In a motion capture exoskeleton, a chain of two links runs over the middle finger. This is the link next to the hand; 150 are needed a year.

Datum: root pivot; x to the apex pivot at (96, 0), y away from the finger, z along the pivots; mm.

- Root: a metal tongue, 4 thick with a 4.5 hub radius, turns between 100° and 280° from x. Bearings 6 × 10 × 3 sit at z ±2.3 to ±5.3. A sensor board, 11.4 round with a tail to 6.3 that points 26° from x, lies at z 7.2 to 8.0. An M2 screw, its head 7 × 0.6, clamps the pivot's shaft from under the lower bearing and is turned from outside.
- A ribbon lead follows the tongue and needs a rolling loop of 3 radius beside the hub. A second one comes down from the cover beside the apex tongue.
- Apex: a fixed metal tongue, 4 thick and 4.4 wide, enters 17° above the chord and ends 21 from the pivot. Its middle runs 2.3 off the line through the pivot, toward the back. Two 1.5 × 8 dowels sit on that middle, 14 and 19 along.
- The next link folds to 20° from this one.
- Cover: lies on the link at z 4.2, and at z 8.0 round the root, where it holds the board down. Two 1.6 thread-forming screws hold it, at (8.5, 7.4) and (73.7, 7.7).
- Finger: nothing below y 5 at mid-span. Neighbouring chains: 19 wide at most, with cover.
- Worst load: 20 N along z, 182 from the root.

A curved bar with a deep fork, a blind socket and a lead pocket suits powder sintering. PA12 keeps it light on the finger, and only the bores, the dowel holes and the board's seat are cut.

The bar follows an arch that rises 9.1 mm, so its underside clears the chord by 7.6 mm at mid-span. It is 8.5 mm deep and 11.2 mm wide, solid between the lead pocket and the apex end. There, 25 mm from the root, the snag gives 20 × 157 = 3.1 N·m over 178 mm³, about 18 MPa. PA12 breaks near 48 MPa. Beside the pocket the walls are only 1 mm thick, and that stretch still has to be tested.

The fork's boss is 14 mm across, which leaves 2 mm round a 10.05 mm bore. That bore runs through both cheeks from one side, so the two bearings share one axis. Ball bearings of 6 × 10 × 3 would be too weak for the snag: 20 × 182 = 3.6 N·m across centres 7.6 mm apart puts 480 N on each, and they are rated for 218 N static. A 6 mm ball bearing rated for 480 N is 5 mm wide and would run into the board. So each bearing is a tin bronze bush, 7 × 10 × 2.9, round a steel ring, 6 × 7 × 3, that is clamped with the shaft: 480 N over 7 × 2.9 mm is 24 MPa, and the bronze yields above 100 MPa. Shims 9 mm across, clamped beside the tongue, pass the 20 N along z to the bushes. The slot's flanks stop the tongue, and a horn under the root, 8.3 mm from the axis, extends one of them.

At the apex the socket has 0.2 mm a side for epoxy, and the dowels set the tongue's position. At its end the socket runs to 21.5 mm from the pivot, 0.5 mm past the tongue: if it stopped at 21 mm, as the tongue does, one sintered slightly short would keep the tongue off its dowel holes. That leaves 1.5 mm of wall before the far cover screw's hole. The shoulders are cut back so that the next link can fold to 20°.

The model, in CadQuery:

```python
"""First link long."""

import math
import cadquery as cq

BOSS_R, TONGUE_T, SLOT_W, HUB_R = 7, 4, 5, 4.5
PLAIN_Z, SEAM_Z, PAD_Z = -7, 4.2, 10.2
BEARING_D = 10  # a tin bronze bush round a clamped steel ring; a ball bearing of this size is too weak for the snag
BEARING_W = 3
SHIM_T = 0.3
GLUE_GAP = 0.05
PLAY = 0.3
WAFER_ROOM_R, WAFER_ROOM_T, KEY_HOLE_D = 4.45, 0.8, 2  # room for the M2 screw that clamps the pivot's shaft: it lies captive under the first bearing, and is turned through a hole
BORE_D, BEARING_Z = BEARING_D + GLUE_GAP, TONGUE_T / 2 + SHIM_T  # every seat is drawn as cut; the sintered blank has stock in it
BEARING_TOP_Z = BEARING_Z + BEARING_W
ENCODER_Z, ENCODER_T, ENCODER_R, ENCODER_TAIL, ENCODER_TAPER, ENCODER_CORNER = 7.2, 0.8, 5.7, 6.3, 20, 1.6
ENCODER_TURN, SEAT_PLAY, SEAT_LEAD_IN = 26, 0.06, 0.2
BLOCK_Z = ENCODER_Z + ENCODER_T
SOCKET_X, SOCKET_W, SOCKET_L, SOCKET_H, PLUG_X, PLUG_W = 4.4, 6.6, 2.4, 0.9, 6.1, 5  # JST XSR 8-way, mated, one on each face of the board
RELIEF_Z = ENCODER_Z - SOCKET_H - 0.5
WAY_Z, RIBBON_Z, WRAP_R, GROOVE_R = (-2.5, 0.3), -1, 4.7, 5.5
LOOP_X = 11
LOOP_ROOM_R = 3.4
LOOP_WALL = 1
WINDOW_X = 8.4
WINDOW_D = 3.2
FIRST_LENGTH, SECOND_LENGTH = 96, 66
FIRST_RISE, SECOND_RISE = 0.095, 0.08  # of the length
BAR_DEPTH = 8.5
FLARE = 16.5
EDGE_BREAK = 0.3
PAD_LENGTH, BLOCK_INSET = 13, 3.2  # the raised ends of a cover, and how far the link's own ramp lies behind theirs
NEAR_SCREW, FIRST_FAR_SCREW = (10.3, 4.2), (23.5, 1.1)  # along the arch from a pivot, and out from it
SHOULDER_R, SHOULDER_X, NECK_ANGLE = 7.5, 3, 17
ROOT_HORN_R, ROOT_HORN = 8.3, (290, 345)  # the stop under a first link's root: its reach and its angles
TANG_FROM, TANG_TO, TANG_END, TANG_W, TANG_FILLET, BOND_GAP = 6, 10, 21, 4.4, 2, 0.2
END_GAP = 0.5  # past the tongue's end, so that a socket sintered short still lets it reach its dowel holes
DOWEL_D = 1.5
DOWEL_X = (14, 19)
DOWEL_FLOOR_Z = -5
DOWELS, DOWEL_HOLE_D = [(x, HUB_R - TANG_W / 2) for x in DOWEL_X], DOWEL_D + GLUE_GAP
APEX_WAY, APEX_WAY_W = [(3, WAY_Z[0]), (8.5, WAY_Z[0]), (15, SEAM_Z + 0.1), (10.5, SEAM_Z + 0.1), (6.8, WAY_Z[1]), (3, WAY_Z[1])], 1.4  # the ribbon comes down beside the tongue
SCREW_PILOT_D = 1.25
PITCH_RANGE, APEX_RANGE = (-100, 80), (20, 150)
ROOT_SLOT = (180 - PITCH_RANGE[1], 180 - PITCH_RANGE[0])
REACH = 13


def polar(radius, angle):
    return cq.Vector(radius * math.cos(math.radians(angle)), radius * math.sin(math.radians(angle)))


def width(span):
    return span[1] - span[0]


def level(z):
    return cq.Workplane("XY", origin=(0, 0, z))


def turn(tool, angle):
    return tool.rotate((0, 0, 0), (0, 0, 1), angle)


def turned(profile):
    """A solid of revolution about z through (radius, z) points."""
    return cq.Workplane("XZ").polyline(profile).close().revolve(360, (0, 0, 0), (0, 1, 0))


class Arch:
    """The arc through a link's two pivots, and the outlines that follow it."""

    def __init__(self, length, rise):
        self.length = length
        self.radius = (length**2 / 4 + rise**2) / (2 * rise)
        self.centre = cq.Vector(length / 2, rise - self.radius)
        self.half = math.degrees(math.asin(length / 2 / self.radius))
        self.run = 2 * self.radius * math.radians(self.half)

    def heading(self, along):
        return self.half - math.degrees(along / self.radius)

    def at(self, along, out):
        return self.centre + polar(self.radius + out, 90 + self.heading(along))

    def flare(self, inset=0):
        """Where the straight flare meets the bar, and the direction in which it touches the boss."""
        end = self.at(FLARE, BOSS_R - BAR_DEPTH + inset)
        return end, math.degrees(math.atan2(end.y, end.x) - math.acos((BOSS_R - inset) / end.Length))

    def outline(self, z, inset=0):
        boss, (end, normal) = BOSS_R - inset, self.flare(inset)
        back, touch, nose = self.at(0, boss), polar(boss, normal), cq.Vector(-boss, 0)

        def across(p):
            return cq.Vector(self.length - p.x, p.y)

        return (
            level(z)
            .moveTo(back.x, back.y)
            .threePointArc(self.at(self.run / 2, boss), across(back))
            .threePointArc(across(nose), across(touch))
            .lineTo(across(end).x, end.y)
            .threePointArc(self.at(self.run / 2, BOSS_R - BAR_DEPTH + inset), end)
            .lineTo(touch.x, touch.y)
            .threePointArc(nose, back)
            .close()
        )


def apex_clearance():
    """What a first link's shoulders leave free for the second link's cheeks, down to the closed fold."""
    folded = -APEX_RANGE[0] - Arch(SECOND_LENGTH, SECOND_LENGTH * SECOND_RISE).flare()[1]
    height = BLOCK_Z - PLAIN_Z
    cheek = (
        level(PLAIN_Z)
        .moveTo(0, SHOULDER_R)
        .threePointArc((-SHOULDER_R, 0), (0, -SHOULDER_R))
        .lineTo(20, -SHOULDER_R)
        .lineTo(20, SHOULDER_R)
        .close()
        .extrude(height)
    )
    end = level(PLAIN_Z).center(SHOULDER_X - 10, 0).rect(20, 30).extrude(height)
    return turn(cheek, folded - 90).union(end)


def encoder_seat():
    """Round about the pivot, with a tapered tail that keeps the board from turning."""
    radius, end = ENCODER_R + SEAT_PLAY, ENCODER_TAIL + SEAT_PLAY
    touch = polar(radius, 90 - ENCODER_TAPER)
    corner = touch.y - (end - touch.x) * math.tan(math.radians(ENCODER_TAPER))
    return (
        level(ENCODER_Z)
        .moveTo(touch.x, touch.y)
        .threePointArc((-radius, 0), (touch.x, -touch.y))
        .lineTo(end, -corner)
        .lineTo(end, corner)
        .close()
        .extrude(ENCODER_T)
        .edges("|Z")
        .edges(">X")
        .fillet(ENCODER_CORNER + SEAT_PLAY)
    )


def plug_room():
    """Under the encoder board: round its lower socket and plug, and narrowing to the window."""
    socket, plug = SOCKET_W / 2 + PLAY, PLUG_W / 2 + PLAY
    side = [(0, socket), (SOCKET_X + SOCKET_L / 2 + PLAY, socket), (PLUG_X + PLAY, plug), (WINDOW_X, WINDOW_D / 2 - 0.1)]
    return level(RELIEF_Z).polyline([(x, -y) for x, y in side] + side[::-1]).close().extrude(BLOCK_Z - RELIEF_Z)


arch = Arch(FIRST_LENGTH, FIRST_LENGTH * FIRST_RISE)

# The raised zone at the near end, with a ramp square to the bar
heading = arch.heading(PAD_LENGTH)
ramp_x = PAD_Z - BLOCK_INSET
pad = (
    cq.Workplane(cq.Plane(arch.at(PAD_LENGTH, 0), polar(1, heading), polar(1, heading - 90)))
    .workplane(offset=-16)
    .polyline([(-25, 0), (ramp_x - SEAM_Z, 0), (ramp_x - SEAM_Z, SEAM_Z), (ramp_x - BLOCK_Z, BLOCK_Z), (-25, BLOCK_Z)])
    .close()
    .extrude(32)
)
block = arch.outline(SEAM_Z).extrude(BLOCK_Z - SEAM_Z).intersect(pad)

# An arched bar
body = (
    arch.outline(PLAIN_Z)
    .extrude(SEAM_Z - PLAIN_Z)
    .union(block)
    .cut(apex_clearance().mirror("YZ").translate((arch.length, 0, 0)))
    .faces("<Z")
    .edges()
    .chamfer(EDGE_BREAK)
)

horn_start, horn_end = polar(ROOT_HORN_R, ROOT_HORN[0]), polar(ROOT_HORN_R, ROOT_HORN[1])
horn = (
    level(-SLOT_W / 2)
    .lineTo(horn_start.x, horn_start.y)
    .threePointArc(polar(ROOT_HORN_R, sum(ROOT_HORN) / 2), horn_end)
    .close()
    .extrude(SLOT_W)
)
body = body.union(horn)

# The fork's slot: all that a tongue passes in its half turn; the two flanks are its stops
slot = cq.Workplane("XY").box(REACH + HUB_R, 2 * REACH, SLOT_W).translate(((REACH - HUB_R) / 2, 0, 0))
body = body.cut(turn(slot, sum(ROOT_SLOT) / 2))
body = body.cut(level(-SLOT_W / 2).circle(HUB_R + PLAY).extrude(SLOT_W))

# One bore for both bearings
bore, floor, key = BORE_D / 2, -BEARING_TOP_Z - WAFER_ROOM_T, KEY_HOLE_D / 2
body = body.cut(turned([
    (0, ENCODER_Z), (bore + SEAT_LEAD_IN, ENCODER_Z), (bore, ENCODER_Z - SEAT_LEAD_IN), (bore, -BEARING_TOP_Z), (WAFER_ROOM_R, -BEARING_TOP_Z),
    (WAFER_ROOM_R, floor), (key, floor), (key, 3 * PLAIN_Z), (0, 3 * PLAIN_Z),
]))

# The board's seat
window = level(RIBBON_Z).center(WINDOW_X, 0).circle(WINDOW_D / 2).extrude(BLOCK_Z - RIBBON_Z)
for room in (encoder_seat(), plug_room(), window):
    body = body.cut(turn(room, ENCODER_TURN))

# The ribbon's way under the hub
groove = level(WAY_Z[0]).circle(GROOVE_R).extrude(width(WAY_Z))
way = level(WAY_Z[0]).box(REACH, 2 * GROOVE_R + 0.2, width(WAY_Z), centered=(False, True, False))
body = body.cut(groove).cut(turn(way, ROOT_SLOT[1]))

# The loop's pocket, which follows the arch
loop_x = LOOP_X + WRAP_R * math.radians(width(ROOT_SLOT)) / 2  # the middle of a ribbon's rolling loop, with slack in it
loop_end = arch.at(loop_x + LOOP_ROOM_R, BOSS_R - BAR_DEPTH / 2).Length
loop_room = (
    arch.outline(WAY_Z[0], LOOP_WALL)
    .extrude(width(WAY_Z))
    .intersect(level(WAY_Z[0]).circle(loop_end).extrude(width(WAY_Z)))
)
body = body.cut(loop_room)

# The apex tongue's socket: x from the pivot into the first link, y toward the back of the arch
neck = cq.Plane((arch.length, 0, 0), polar(1, 180 - NECK_ANGLE), (0, 0, -1))
back, front, slant, end = HUB_R + BOND_GAP, HUB_R - TANG_W - BOND_GAP, 0.4 * BOND_GAP, TANG_END + END_GAP
socket = (
    cq.Workplane(neck)
    .workplane(offset=-TONGUE_T / 2 - BOND_GAP)
    .moveTo(0, back)
    .threePointArc((-back, 0), (0, -back))
    .lineTo(TANG_FROM + slant, -back)
    .lineTo(TANG_TO + slant, front)
    .lineTo(end, front)
    .lineTo(end, back)
    .close()
    .extrude(TONGUE_T + 2 * BOND_GAP)
    .edges("|Z")
    .edges(cq.selectors.NearestToPointSelector(neck.toWorldCoords((TANG_TO, front)).toTuple()))
    .fillet(TANG_FILLET - BOND_GAP)
)
apex_way = (
    cq.Workplane(cq.Plane(neck.toWorldCoords((0, HUB_R)), neck.xDir, neck.yDir))
    .polyline(APEX_WAY)
    .close()
    .extrude(APEX_WAY_W)
)
dowel_holes = (
    level(DOWEL_FLOOR_Z)
    .pushPoints([neck.toWorldCoords(at) for at in DOWELS])
    .circle(DOWEL_HOLE_D / 2)
    .extrude(SEAM_Z - DOWEL_FLOOR_Z)
)
body = body.cut(socket).cut(apex_way).cut(dowel_holes)

# Screw pilots, countersunk from below
pilot_r = SCREW_PILOT_D / 2
pilot = turned([(0, PLAIN_Z), (SCREW_PILOT_D, PLAIN_Z), (pilot_r, PLAIN_Z + pilot_r), (pilot_r, BLOCK_Z), (0, BLOCK_Z)])
far_along, far_out = FIRST_FAR_SCREW
for at in (arch.at(*NEAR_SCREW), arch.at(arch.run - far_along, far_out)):
    body = body.cut(pilot.translate(at))

result = body
```
